Middle shell of a robot's screen head, between a front frame and a rear cover. 200 a year, indoors; moulds up to 300 mm.

Origin: middle of the face's lower edge. The face leans back 35°; depth is square to it.
- Front frame: 203 x 144 mm, R22, joint 7 mm deep. Its tongue is 1.4 mm long, 1.7 mm inside the outline.
- Rear cover: joint 36.7 mm deep, then down a vertical plane 69.7 mm behind the origin.
- Mast below: 162 mm wide, front corners R10, front face 48 mm behind the origin, top 39 mm below it.
- Camera: 60 x 17 mm, looks out of the underside 42 mm deep, behind a round-ended window of 103 x 21 x 2 mm.
- Stop switch: vertical axis, 33 mm left and 100 mm behind; its 20 mm nut passes the top wall. Its collar has M3 screws 34 mm apart.
- Load: 200 N on the frame, level and to the rear, in the middle and 122 mm up the face.

The form changes from a wide slab to a narrower neck, which folded sheet can't follow, and it fits a mould under 300 mm. So it is injection-moulded in ABS with a 3 mm wall and 1° of draft, drawn square to the face.

Half the wall is stepped back 1.6 mm at the front rim. The frame's tongue drops in with 0.2 mm of play and is bonded. The remaining 1.5 mm lip runs about 656 mm round the head; the load stands 35° off square, so 164 N press on the lip and 115 N push the frame up the face. Even a fifth of the lip takes the 164 N at 0.8 MPa, and its 159 mm straight along the top takes the 115 N in bending at 3 MPa.

The camera window lies in the underside, across the draw, and needs a slide. That slide forms both the 1.5 mm deep seat for the black window and the 62 x 18 mm opening behind it. It must also form the whole underside and the neck's outside: the underside rises 0.9 mm from the rim to the neck, which locks it in front, and the neck locks it behind.

The stop switch's 20.5 mm hole is vertical and the top wall slopes, so it would need another slide. At 200 a year it is milled in a jig, in which the two collar holes are drilled. The large hole leaves 1.8 mm of wall before the front joint and 2.6 mm before the rear one, and the rear strip thins to 0.5 mm inside, where a drill would break it out. So the jig holds a block against the rear edge, and this hole is milled from outside.

CAD program (FreeCAD, mm):

```python
"""Head housing, built from the middle of the face's lower edge: x across, y up the face, z out of it.

The places of mast, seam, crease, blister and stop switch are given in the robot's upright frame, with y to the rear and z up from the floor.
There the face's lower edge lies at y = -376, z = 869. UPRIGHT brings them into the plane of the face.
"""

import math
import FreeCAD as App
import Part
from FreeCAD import Vector

SIDES = (1, -1)
ACROSS = Vector(1, 0, 0)
UP = Vector(0, 0, 1)
DOWN = Vector(0, 0, -1)
CLEAR = {3: 3.4, 4: 4.5, 5: 5.5, 6: 6.6, 8: 9}  # ISO 273 medium


def pair(*spots):
    """The spots on the right, then their mirror images on the left."""
    return [(side * x, *rest) for side in SIDES for x, *rest in spots]


DRAFT = 1  # the walls lean in to leave the forming tool
LEAN = math.tan(math.radians(DRAFT))
MAST_W = 162
MAST_D = 50
MAST_R = 10
MAST_Y = -328
MAST_TOP = 830
SEAM_Y, SEAM_GAP = -306, 0.6
MAST_BACK = MAST_Y + MAST_D
HEAD_W, HEAD_H, HEAD_T, HEAD_CORNER, HEAD_EDGE, HEAD_WALL = 203, 144, 40, 22, 7, 3
HEAD_LEAN, NOSE_Y, NOSE_Z, CREASE_Z = 35, -376, 869, 835
FLARE, FLARE_TURN = 21.5, 6.5  # the cheeks open upward and toward the front
HEAD = App.Placement(Vector(0, NOSE_Y, NOSE_Z), App.Rotation(ACROSS, 90 - HEAD_LEAN))
UPRIGHT = HEAD.inverse()
HEAD_SEAM = (SEAM_Y - SEAM_GAP / 2, HEAD_T - HEAD_WALL - SEAM_GAP / 2)  # up the neck at that y, then along the slab at that depth
HEAD_TONGUE = 1.6
STOP = Vector(-33, -276, 984)
STOP_DEEP = 28
COLLAR_HOLE = 20.5
COLLAR_SCREWS = pair((17, 0))
CROWN = App.Placement(Vector(0, HEAD_H, -HEAD_EDGE), App.Rotation(ACROSS, -90 - DRAFT))
CHIN_DEEP = 42
CHIN = App.Placement(Vector(0, (CHIN_DEEP - HEAD_EDGE) * LEAN, -CHIN_DEEP), App.Rotation(ACROSS, 90 + DRAFT))
CHIN_WINDOW = (103, 21)
CHIN_SEAT = 1.5
CAMERA_WINDOW = (62, 18, 2.6)


def rounded_rectangle(width, height, radius):
    """A wire round the origin; a radius of half the height makes it a slot."""
    x, y = width / 2 - radius, height / 2 - radius
    corners = ((x, y, 0), (-x, y, 90), (-x, -y, 180), (x, -y, 270))
    arcs = [Part.makeCircle(radius, Vector(cx, cy, 0), UP, angle, angle + 90) for cx, cy, angle in corners]
    edges = []
    for arc, following in zip(arcs, arcs[1:] + arcs[:1]):
        edges.append(arc)
        start, end = arc.Vertexes[-1].Point, following.Vertexes[0].Point
        if start.distanceToPoint(end) > 1e-5:
            edges.append(Part.makeLine(start, end))
    return Part.Wire(edges)


def trimmed(shape, point, normal):
    """The shape without what lies beyond the plane through point, on the side its normal points to."""
    beyond = Part.makeBox(1000, 1000, 1000, Vector(-500, -500, 0))
    beyond.Placement = App.Placement(point, App.Rotation(UP, normal))
    return shape.cut(beyond)


def behind(y, depth):
    """All that lies behind the upright plane at y and deeper than depth under the head's face."""
    room = Part.makeBox(500, 400, 700, Vector(-250, 0, -350))
    room.Placement = UPRIGHT * App.Placement(Vector(0, y, NOSE_Z), App.Rotation())
    return trimmed(room, Vector(0, 0, -depth), UP)


def head_plan(inset, depth=HEAD_EDGE):
    plan = rounded_rectangle(HEAD_W - 2 * inset, HEAD_H - 2 * inset, HEAD_CORNER - inset)
    return plan.translated(Vector(0, HEAD_H / 2, -depth))


def head_slab(inset):
    """A leaning, drafted slab whose cheeks narrow to the mast, drawn in by inset."""
    length = 2 * HEAD_T
    slab = Part.makeLoft([head_plan(HEAD_EDGE), head_plan(HEAD_EDGE + length * LEAN, HEAD_EDGE + length)], True, True)
    for side in SIDES:
        outward = Vector(side, math.tan(math.radians(FLARE_TURN)), -math.tan(math.radians(FLARE)))
        outward = UPRIGHT.Rotation.multVec(outward).normalize()
        cheek = UPRIGHT.multVec(Vector(side * MAST_W / 2, MAST_Y, CREASE_Z))
        slab = trimmed(slab, cheek - outward * HEAD_EDGE, outward)
    slab = slab.Solids[0].makeOffsetShape(HEAD_EDGE - inset, 1e-4, inter=True, join=0)
    return trimmed(slab, UPRIGHT.multVec(Vector(0, NOSE_Y, MAST_TOP + 1 + inset)), UPRIGHT.Rotation.multVec(DOWN))


def head_body(inset):
    """Slab and neck as one solid, drawn in by inset. The neck is widest at its seam."""
    x, z = MAST_W / 2 - inset, MAST_TOP - inset
    half = [(x - (SEAM_Y - MAST_Y) * LEAN, MAST_Y + inset), (x, HEAD_SEAM[0]), (x - (MAST_BACK - SEAM_Y) * LEAN, MAST_BACK - inset)]
    points = [Vector(u, v, z) for u, v in half + [(-u, v) for u, v in half[::-1]]]
    neck = Part.Face(Part.makePolygon(points + points[:1])).extrude(Vector(0, 0, HEAD_H / 2))
    corners = [e for e in neck.Edges if e.BoundBox.ZLength > 1 and abs(e.CenterOfMass.y - HEAD_SEAM[0]) > 1]
    neck = neck.makeFillet(MAST_R - inset, corners)
    neck.Placement = UPRIGHT
    return head_slab(inset).fuse(neck).removeSplitter()


def head_rebate():
    """The step in the housing's rim that takes the bezel's tongue."""
    return Part.Face(head_plan(HEAD_WALL / 2)).extrude(DOWN * HEAD_TONGUE)


def head_housing_moulding():
    housing = trimmed(head_body(0), Vector(0, 0, -HEAD_EDGE), UP)
    for room in (head_body(HEAD_WALL), behind(*HEAD_SEAM), head_rebate()):
        housing = housing.cut(room)

    width, height = CHIN_WINDOW[0] + 0.6, CHIN_WINDOW[1] + 0.6
    seat = Part.Face(rounded_rectangle(width, height, height / 2)).extrude(UP * (2 * CHIN_SEAT))
    seat.translate(DOWN * CHIN_SEAT)
    window = Part.Face(rounded_rectangle(*CAMERA_WINDOW)).extrude(DOWN * (2 * HEAD_WALL))
    for opening in (seat, window):
        housing = housing.cut(opening.transformed(CHIN.toMatrix()))
    return housing


housing = head_housing_moulding()

stop, upward = UPRIGHT.multVec(STOP), UPRIGHT.Rotation.multVec(UP)
housing = housing.cut(Part.makeCylinder(COLLAR_HOLE / 2, STOP_DEEP, stop, upward * -1))  # milled from outside, with a block against the rear edge

# the collar sits where the switch's axis meets the crown
normal = CROWN.Rotation.multVec(UP)
collar_seat = stop + upward * ((CROWN.Base - stop).dot(normal) / upward.dot(normal))
for x, y in COLLAR_SCREWS:
    spot = collar_seat + CROWN.Rotation.multVec(Vector(x, y, HEAD_WALL))
    housing = housing.cut(Part.makeCylinder(CLEAR[3] / 2, 3 * HEAD_WALL, spot, normal * -1))

result = housing.removeSplitter()
Part.show(result)
```
